- Purpose: a plain writing field on top of a servo motor, where the machine builder writes the axis number.
- Place: the housing's upper side, painted aluminium, crowned to a 400 mm radius across the shaft and straight along it.
- Free field: 67 mm along the shaft by 57 mm across.
- Room for two hand-written characters about 15 mm high.
- Surface up to about 74 °C, with splashing water.
- Stuck on by hand, in any orientation.
- All 30,000 a year are alike.

All labels are alike, so they are die-cut from adhesive polyester film, which stands the warmth and the water.

A disc of 28 mm diameter holds two characters 15 mm high and stays well inside the free field. Being round, it needs no lining up when it is stuck on, and it has no corners that could lift.

The film is 0.1 mm thick. From the middle to the edge of the disc the crowned surface drops about 0.25 mm, and it curves in one direction only, so the film lies down without creasing.

CAD program (build123d, mm):

```python
"""Round label."""

from build123d import *

CROWN_R = 400  # of the housing's upper side, across the shaft
FILM_T = 0.1
RATING_L = 57
ROUND_LABEL_D = 28


def round_label_outline():
    with BuildSketch() as sketch:
        Circle(ROUND_LABEL_D / 2)
    return sketch.sketch


shape = round_label_outline()

with BuildPart() as label:
    with BuildSketch(Plane.XZ):
        with Locations((0, -CROWN_R)):
            Circle(CROWN_R + FILM_T)
            Circle(CROWN_R, mode=Mode.SUBTRACT)
    extrude(amount=RATING_L, both=True)
    extrude(shape, 2, both=True, mode=Mode.INTERSECT)

result = label.part
```
